A bought strain wave reducer comes without a bearing for its input, and a belt pulls that input sideways. This piece supplies the bearing's outer support. A robot arm has two such joints, so 600 are needed a year.

Datum: the reducer's back face.
- The reducer has a pocket 46 across and 5 deep, whose floor has a 39 mm hole; four M3 threads on 54.
- The bearing is 30 × 42 × 10, and its outer ring rests on the pocket's floor.
- The pulleys' rims run 7 mm behind the datum, partly over this piece; a hub 33.5 mm across reaches in to the bearing's inner ring.
- The heads of the reducer's own flange screws leave 65.5 mm between them.
- Drive pull about 60 N at peak, plus belt tension; 1875 rpm.
- The belt space is dry, and the bearing has its own seals.
- The reducer is greased and has no seal on its input side, so the cap is bedded in liquid sealant.

The bearing must run true to the reducer, so one turned piece has both fits: a 46 mm nose for the pocket and a 42 mm seat inside it. Between them 2 mm of wall remains, backed by the reducer itself. The load is small, and 6061-T6 is enough.

With 5 mm of the bearing in the pocket, 5 mm stands out behind. A 6 mm flange covers that and leaves a 1 mm lip with a 39 mm bore, which keeps the outer ring at the pocket's floor. The nose stops 0.5 mm short of that floor, so it can't seat before the flange does. Lip and floor then stand 10 mm apart, and a bearing may be up to 0.12 mm narrower, so the lip alone doesn't clamp the ring. As drawn, that play is left. A shim ring of 39 × 42 under the lip, picked to the measured gap, must be added to take it up.

The pulleys pass 1 mm behind the cap. The four M3 heads are therefore sunk 3.2 mm and lie just below its back. The flange is 64 mm across, to fit inside the reducer's own screws.

The part in build123d (millimetres):

```python
"""Input cap of the arm's joints J4 and J5, as it lies in its reducer: the datum, the reducer's back face, is z = -1, and the cap's own back is z = -7."""

import math
from typing import NamedTuple
from build123d import *

DRAFT = 1.5
LEAD_IN = 0.5  # chamfer of bores and spigots
PLAY = 0.03  # taken off a spigot
DOWEL_PLAY, DOWEL_TRAVEL = 0.04, 0.6  # where a dowel slips in: over its diameter, and along a slot
PITCH = {3: 0.5, 4: 0.7, 5: 0.8, 6: 1, 8: 1.25, 10: 1, 12: 1}  # M10 and M12 are fine threads
CLEAR = {3: 3.4, 4: 4.5, 5: 5.5, 6: 6.6, 8: 9, 10: 11}
MARK_W, MARK_DEPTH, MARK_IN = 2.4, 2, 3  # zero marks, which other parts of the arm have


class Reducer(NamedTuple):
    """A reducer with its own output bearing. The flange's input side lies on z = 0, the output looks up."""
    flange_d: float
    flange_t: float
    bolt_circle: float
    bolt: int
    bolts: int
    body_d: float
    body_h: float
    spigot_d: float
    depth: float
    out_d: float
    out_h: float
    out_circle: float
    out_bolt: int
    dowel: int
    shaft_d: float
    bore: float


WRIST = Reducer(80, 7, 71, 3, 8, 62, 15, 62, 1, 52, 25.5, 38, 4, 4, 24, 19)  # J4 and J5, strain wave 17: the simple unit, 26.5 long, with no input bearing or seal
INPUT_BEARING, INPUT_BEARING_Z = (30, 42, 10), -6  # 3806, double row: it locates the input of J4 or J5 and takes the belt's pull
INPUT_CAP_D = 64
INPUT_CAP_T = 6
INPUT_CAP_CIRCLE = 54
INPUT_NOSE = 46
INPUT_LIP = 39
CAP_SEAT = 2.8
CENTRE = [(0, 0)]


def polar(r, angle):
    return r * math.cos(math.radians(angle)), r * math.sin(math.radians(angle))


def ring(d, count, start=None):
    """Places on a bolt circle; they straddle the x axis unless a start angle is given."""
    return [polar(d / 2, (180 / count if start is None else start) + k * 360 / count) for k in range(count)]


def band(hubs, inset=0):
    """The lines and arcs of a band that is laid anticlockwise round hubs (u, v, radius); a negative radius is a hollow."""
    hubs, runs = [(Vector(u, v), r - inset) for u, v, r in hubs], []
    for (c, r), (d, s) in zip(hubs, hubs[1:] + hubs[:1]):
        turn = math.atan2((d - c).Y, (d - c).X) - math.acos((r - s) / (d - c).length)
        out = Vector(math.cos(turn), math.sin(turn))
        runs.append((c + out * r, d + out * s))
    return [edge for (a, b), (c, _) in zip(runs, runs[1:] + runs[:1]) for edge in (Edge.make_line(a, b), Edge.make_tangent_arc(b, b - a, c))]


def outline(hubs, inset=0):
    return Face(Wire(band(hubs, inset)) if len(hubs) > 1 else Wire.make_circle(hubs[0][2] - inset, Plane(Vector(hubs[0][:2]))))


def lean(depth, draft=DRAFT):
    return abs(depth) * math.tan(math.radians(draft))


def slab(hubs, plane, start, end, draft=DRAFT, edge=0, inset=0):
    """A drafted body from one offset of the plane to another, with the far edge rounded."""
    with BuildPart() as body:
        loft([plane.offset(start) * outline(hubs, inset), plane.offset(end) * outline(hubs, inset + lean(end - start, draft))], ruled=True)
        if edge:
            fillet(body.faces().sort_by(Axis(plane.origin, plane.z_dir))[-1 if end > start else 0].edges(), edge)
    return body.part


def turned(profile, plane=Plane.XY):
    """A body of revolution about the plane's z, from (diameter, z) points."""
    with BuildPart() as body:
        with BuildSketch(Plane(plane.origin, plane.x_dir, -plane.y_dir)):
            with BuildLine():
                Polyline([(d / 2, z) for d, z in profile], close=True)
            make_face()
        revolve(axis=Axis(plane.origin, plane.z_dir))
    return body.part


class Side(NamedTuple):
    """A face of a piece. It looks along the plane's z (way 1) or against it (way -1)."""
    plane: Plane
    way: int

    def at(self, spots=CENTRE, lift=0):
        return [self.plane.location * Location((u, v, self.way * lift), (0 if self.way > 0 else 180, 0, 0)) for u, v in spots]

    def out(self, by):
        return Side(self.plane.offset(self.way * by), self.way)


def top(z, x=0, y=0):
    return Side(Plane((x, y, z), (1, 0, 0), (0, 0, 1)), 1)


def bottom(z, x=0, y=0):
    return Side(top(z, x, y).plane, -1)


class Holes(NamedTuple):
    """Like holes in one side. kind: drill, tap, ream, flat (spot face), mill, or bore (H7, with a lead-in). cored: the hole that is there before."""
    side: Side
    spots: list
    kind: str
    d: float
    depth: float
    cored: float = 0

    @property
    def pilot(self):
        """Diameter and depth of the drill that goes first."""
        if self.kind == "tap":
            return round(self.d - PITCH[self.d] + 0.01, 1), self.depth + 2 * PITCH[self.d]
        return (self.d - (0.2 if self.d < 13 else 0.5), self.depth + 1) if self.kind == "ream" else (self.d, self.depth)

    def cutter(self):
        d, deep = self.pilot
        mouth = [(self.d + 2 * LEAD_IN, 0), (self.d, -LEAD_IN)] if self.kind == "bore" else [(self.d, 0)]
        step = [(d, -self.depth), (d, -deep)] if deep > self.depth else []
        point = lean(d / 2, 20) if self.kind in ("drill", "tap", "ream") else 0
        return turned([(0, 0), *mouth, (self.d, -self.depth), *step, (0, -deep - point)])


class Mark(NamedTuple):
    """A zero mark: a notch in a side, along a ray from its origin, that runs out through the rim."""
    side: Side
    angle: float
    rim: float

    @property
    def spots(self):
        return [polar(self.rim + way * MARK_IN, self.angle) for way in (1, -1)]

    def cutter(self):
        return slab([(*at, MARK_W / 2) for at in self.spots], self.side.plane, 0, -self.side.way * MARK_DEPTH, 0)


class DowelSlot(NamedTuple):
    """For a dowel that only clocks a piece: close at its flanks, and free along the ray from the side's origin."""
    side: Side
    spot: tuple
    dowel: float
    depth: float

    @property
    def spots(self):
        return [tuple(Vector(self.spot) + Vector(self.spot).normalized() * way * DOWEL_TRAVEL / 2)[:2] for way in (1, -1)]

    @property
    def width(self):
        return self.dowel + DOWEL_PLAY

    def cutter(self):
        with BuildPart() as slot:
            with BuildSketch(self.side.plane):
                SlotCenterPoint(self.spot, self.spots[0], self.width)
            extrude(amount=-self.side.way * self.depth)
        return slot.part


def machine(cuts):
    """In the open part: faces each Side flat, and cuts each set of Holes, each Mark and each DowelSlot."""
    for cut in cuts:
        if isinstance(cut, Side):
            split(bisect_by=cut.plane, keep=Keep.BOTTOM if cut.way > 0 else Keep.TOP)
        elif isinstance(cut, (Mark, DowelSlot)):
            add(cut.cutter(), mode=Mode.SUBTRACT)
        else:
            cutter = cut.cutter()
            add([place * cutter for place in cut.side.at(cut.spots)], mode=Mode.SUBTRACT)


INPUT_BACK, INPUT_STOP = -WRIST.depth - INPUT_CAP_T, INPUT_BEARING_Z + INPUT_BEARING[2]
INPUT_SEAT, INPUT_CAP_SEAT, INPUT_CAP_SPOTS = INPUT_BEARING[1] + 0.01, -WRIST.depth - CAP_SEAT, ring(INPUT_CAP_CIRCLE, 4)
INPUT_CAP_PROFILES = ([(INPUT_CAP_D - 1, INPUT_BACK), (INPUT_CAP_D, INPUT_BACK + 0.5), (INPUT_CAP_D, -WRIST.depth), (INPUT_NOSE - PLAY, -WRIST.depth),
                       (INPUT_NOSE - PLAY, INPUT_STOP - 1), (INPUT_NOSE - PLAY - 1, INPUT_STOP - 0.5)],
                      [(INPUT_LIP, INPUT_BACK), (INPUT_LIP, INPUT_BEARING_Z), (INPUT_SEAT, INPUT_BEARING_Z), (INPUT_SEAT, INPUT_STOP - 1),
                       (INPUT_SEAT + 1, INPUT_STOP - 0.5)])
INPUT_CAP_CUTS = [Holes(bottom(INPUT_BACK), INPUT_CAP_SPOTS, "flat", 6, INPUT_CAP_T - CAP_SEAT),
                  Holes(bottom(INPUT_CAP_SEAT), INPUT_CAP_SPOTS, "drill", CLEAR[3], CAP_SEAT + 0.5)]
profiles = INPUT_CAP_PROFILES
cuts = INPUT_CAP_CUTS

outside, inside = profiles
with BuildPart() as piece:
    add(turned(outside + inside[::-1]))
    machine(cuts)

result = piece.part
```
